All 133 A of a 12 V server supply must pass from the transformer's centre tap to the circuit board through this conductor. Take the middle of the board slot as the origin, z up from the board. The slot lies along y and is 12.35 mm long and 2.8 mm wide, with round ends, in a board 1.6 mm thick. The tap is an upright copper strip, 17 mm high, with its flat side in the plane y = 10.1, from x = −17.2 to −9.7. Between the two, a ring-shaped filter core stands at x = −9.4 to −3.4; its window is 2.9 mm wide about y = 8.85 and runs from z = 2.6 to 17.4. Small parts up to 2.5 mm high sit on the board under the run. Keep the current density below 5 A/mm². The need is 200,000 a year.

Copper 2.5 mm thick, stamped, bent once and tinned for soldering, carries the current in a short L. The bar is 14 mm high, so it has 35 mm² and 3.8 A/mm². Over some 25 mm of path it has about 12 µΩ and loses 0.22 W.

The leg is the narrowest place: 10.8 × 2.5 mm, less its chamfered edges, leaves 26.8 mm², or 4.96 A/mm², just inside the limit. It takes nearly all the straight length after the bend.

The bar runs 3 mm above the board, over the small parts, and laps the tap by 7 × 14 mm for a broad solder joint. The bend has an inner radius of 0.8 thickness. It starts just after the core, so the core slides onto a straight limb from the free end. Corners are rounded to 1.2 mm, which eases the leg's tip into its slot. The leg's four upright edges are chamfered by 0.3 mm, which gives 0.1 mm of play in the slot's round ends. Square edges would have none, and with normal tolerances many bars would jam.

The model, in OpenSCAD:

```openscad
// Output bar. The only way from the transformer's centre tap to the circuit board; it runs through the filter core.

$fn = 96;

// its lap on the centre tap, from its leg
OUTPUT_BAR_X = -16.7;
OUTPUT_BAR_Y = 8.85;
OUTPUT_BAR_H = 14;
OUTPUT_BAR_T = 2.5;
OUTPUT_LEG = 10.8;
BAR_LIFT = 3;  // where the bar passes over small parts
LEAD_L = 2.8;
LEG_CHAMFER = 0.3;  // gives the leg play in the slot's round ends
FILLET = 1.2;

t = OUTPUT_BAR_T;
half = OUTPUT_LEG / 2;
bend = (0.8 + 0.5) * t;  // radius of the middle line
end = -half - 1.2;
top = BAR_LIFT + OUTPUT_BAR_H;
eps = 0.01;

function arc(r, angles) =
    [for (a = angles) [-bend + r * cos(a), OUTPUT_BAR_Y - bend + r * sin(a)]];

// cuts a fillet along z, on a corner at the origin with its material towards +x and +y
module fillet_cutter(length) {
    linear_extrude(length + 2 * eps, center = true)
        difference() {
            translate([-eps, -eps]) square(FILLET + eps);
            translate([FILLET, FILLET]) circle(FILLET);
        }
}

module bar() {
    step = 360 / $fn;
    difference() {
        translate([0, 0, BAR_LIFT])
            linear_extrude(OUTPUT_BAR_H)
                polygon(concat(
                    [[OUTPUT_BAR_X, OUTPUT_BAR_Y + t / 2]],
                    arc(bend + t / 2, [90 : -step : 0]),
                    [[t / 2, end], [-t / 2, end]],
                    arc(bend - t / 2, [0 : step : 90]),
                    [[OUTPUT_BAR_X, OUTPUT_BAR_Y - t / 2]]
                ));

        // both edges of the lap's end
        translate([OUTPUT_BAR_X, OUTPUT_BAR_Y, BAR_LIFT])
            rotate([90, 0, 0]) fillet_cutter(t);
        translate([OUTPUT_BAR_X, OUTPUT_BAR_Y, top])
            mirror([0, 0, 1]) rotate([90, 0, 0]) fillet_cutter(t);

        // top edge over the leg
        translate([0, end, top])
            mirror([0, 0, 1]) rotate([90, 0, 90]) fillet_cutter(t);
    }
}

module foot() {
    translate([-t / 2, end, 0])
        cube([t, half - end, BAR_LIFT + eps]);
}

module leg() {
    intersection() {
        rotate([90, 0, 90])
            linear_extrude(t, center = true)
                hull() {
                    for (side = [-1, 1])
                        translate([side * (half - FILLET), FILLET - LEAD_L])
                            circle(FILLET);
                    translate([-half, FILLET - LEAD_L])
                        square([OUTPUT_LEG, LEAD_L - FILLET + eps]);
                }
        // a square set cornerwise, whose sides cut the chamfers
        translate([0, 0, -LEAD_L - eps])
            cylinder(h = LEAD_L + 3 * eps, d = t + OUTPUT_LEG - 2 * LEG_CHAMFER, $fn = 4);
    }
}

union() {
    bar();
    foot();
    leg();
}
```
